- Bottom of a hand-guided desk vacuum: crumbs up to 3 mm rise through its floor at 5 m/s or more (0.8 l/s). It holds at least 25 ml and twists off to empty.
- Datum: the head's lower edge, z = 0, 79 mm across. Desk at −18. Angles run anticlockwise from above.
- Air seal: the head's spigot, 70.2 mm across at z = 4, tapering 1° a side down to −1.
- Lock: three ledges in a 76.2 mm bore, inner radius 36.9, tops at 1.5, starting 3.2 mm clockwise of −7°, 113° and 233°. End stops stand 5.2 mm anticlockwise of these, undersides bevelled. Ceiling at z = 4.
- A sprung nose hangs to z = 2.5, 6.6 mm clockwise of 113°.
- The filter's closed middle, 14 mm across, ends at z = 0.2.
- Bought bristle tufts, 2 x 7 mm, sit 3 mm deep and reach the desk.
- Closing twist: 3 N m. Dry indoor use.
- 50,000 a year.

The cup must seal, lock and store in 14 mm of height under the head. I mould it in ABS, which holds the bore's size and the head's gloss. It parts at the flange, and three slides form the undersides of the lugs.

The 12 mm chimney gives 0.0008 / 0.000113 = 7 m/s. It ends at z = −3.8, 4.0 mm under the filter's middle, so a 3 mm crumb passes. Below its top the cup holds 30 ml.

The lip's bore is 70.5 mm at its top and follows the spigot's taper with 0.15 mm of play. The lugs are 10.4 mm long, reach a radius of 37.8 and so catch the ledges by 0.9 mm, with 0.1 mm of play above them. Their tops at 3.3 let the nose drop 0.8 mm behind one. A wedge behind each lug rides under the next stop and pushes the cup out if it is turned the wrong way.

Twenty-four ribs under the flange give grip. Bosses on a 27 mm radius hold 24 tufts.

The model, in build123d:

```python
"""Dust cup; z = 0 under its floor, 14 below the head's lower edge. The chimney's height keeps the crumbs from falling back out"""

import math
from build123d import *

BODY_R = 40
CUP_H = 14
RIB = 1.2
THIN_RIB = 1
DRAFT = 1
PLAY = 0.2
LEAD_IN = 0.4
RIM_EDGE = 0.3
LOCK_ANGLE = -7
LEDGE_H = 1.5
TAIL_Y = -6.4
TAIL_L = 6.8
TAIL_H = 2.4
LUG_R, LUG_W, LUG_H, LUG_PLAY, LUG_LEAD = 37.8, 10.4, 1.7, 0.1, 0.3
CUP_R, CUP_WALL, CUP_CORNER, CUP_COVE = 39.4, 1.6, 5, 0.8
GRIPS, GRIP_H, POINTER_H = 24, 5, 9  # ribs under the flange; a longer one marks each lug
LIP_R, LIP_BORE, LIP_H = 36.6, 35.25, 3.8
INLET_D, CHIMNEY_H, INLET_FLARE = 12, 10.2, 3
TUFTS, TUFT_RING, TUFT_D, TUFT_DEPTH, TUFT_BOSS_D = 24, 27, 2, 3, 4.2
UP = (Align.CENTER, Align.CENTER, Align.MIN)
OUTWARD = (Align.MIN, Align.CENTER)


def lean(height, angle=DRAFT):
    """How far a drafted wall of that height leans."""
    return height * math.tan(math.radians(angle))


STATIONS = [Rot(0, 0, LOCK_ANGLE + 120 * k) for k in range(3)]


def turned(*profile):
    """A body of revolution about Z from (radius, z) corners."""
    with BuildPart() as body:
        with BuildSketch(Plane.XZ):
            Polygon(*profile, align=None)
        revolve(axis=Axis.Z)
    return body.part


def pin(diameter, tip, root, angle=DRAFT):
    """A drafted boss or core pin that has this diameter at level tip and grows toward level root."""
    return turned((0, tip), (diameter / 2, tip), (diameter / 2 + lean(abs(root - tip), angle), root), (0, root))


def brace(length, height):
    """A drafted gusset that runs out along +X from a wall at x = 0; it hangs if the height is negative."""
    with BuildPart() as rib:
        with BuildSketch():
            Rectangle(length, THIN_RIB + 2 * lean(abs(height)), align=OUTWARD)
        with BuildSketch(Plane.XY.offset(height)):
            Rectangle(THIN_RIB / 2, THIN_RIB, align=OUTWARD)
        loft()
    return rib.part


top, lug_z = CUP_H + LIP_H, CUP_H + LEDGE_H + LUG_PLAY
with BuildPart() as lug:
    with BuildSketch(Plane.YZ.offset(TUFT_RING)) as face:
        with Locations((0, lug_z)):
            Rectangle(LUG_W, LUG_H, align=(Align.CENTER, Align.MIN))
        chamfer(face.vertices().group_by(Axis.Y)[-1], LUG_LEAD)
        # Turned the wrong way, the tail runs under the next stop and pushes the cup out
        with Locations((TAIL_Y, CUP_H)):
            Polygon((0, 0), (0, TAIL_H), (-TAIL_L, 0), align=None)
    extrude(amount=BODY_R - TUFT_RING)
    add(turned((LIP_R - 0.5, CUP_H), (LUG_R, CUP_H), (LUG_R, top), (LIP_R - 0.5, top)), mode=Mode.INTERSECT)

with BuildPart() as cup:
    bore, flange = LIP_BORE - lean(top - CUP_WALL), CUP_H - CUP_WALL
    foot, neck = bore + CUP_WALL - lean(CUP_WALL), bore + CUP_WALL + lean(flange - CUP_WALL)
    mouth, chimney = INLET_D / 2 + lean(CHIMNEY_H), INLET_D / 2 + RIB
    with BuildSketch(Plane.XZ) as section:
        Polygon((mouth, 0), (foot, 0), (neck, flange), (CUP_R - lean(CUP_WALL), flange), (CUP_R, CUP_H), (LIP_R, CUP_H), (LIP_R - lean(LIP_H), top), (LIP_BORE, top),
                (bore, CUP_WALL), (chimney + lean(CHIMNEY_H), CUP_WALL), (chimney, CHIMNEY_H), (INLET_D / 2, CHIMNEY_H), align=None)
        for corner, radius in (((foot, 0), CUP_CORNER), ((bore, CUP_WALL), CUP_CORNER - CUP_WALL), ((neck, flange), CUP_COVE), ((CUP_R, flange), RIM_EDGE), ((mouth, 0), INLET_FLARE),
                               ((chimney + lean(CHIMNEY_H), CUP_WALL), INLET_FLARE - CUP_WALL), ((CUP_R, CUP_H), RIM_EDGE), ((LIP_R - lean(LIP_H), top), RIM_EDGE), ((LIP_BORE, top), RIM_EDGE)):
            fillet(section.vertices().sort_by_distance(corner)[0], radius)
    revolve(axis=Axis.Z)
    with Locations(*STATIONS):
        add(lug.part)
    for count, height in ((GRIPS, GRIP_H), (len(STATIONS), POINTER_H)):
        with Locations((0, 0, flange + PLAY)):
            with PolarLocations(LIP_BORE + LEAD_IN, count, start_angle=LOCK_ANGLE):
                add(brace(CUP_R - LIP_BORE - 2 * LEAD_IN, -height))
    with PolarLocations(TUFT_RING, TUFTS):
        add(pin(TUFT_BOSS_D, TUFT_DEPTH + RIB, CUP_WALL / 2))
        Cylinder(TUFT_D / 2, TUFT_DEPTH, align=UP, mode=Mode.SUBTRACT)

result = cup.part
```
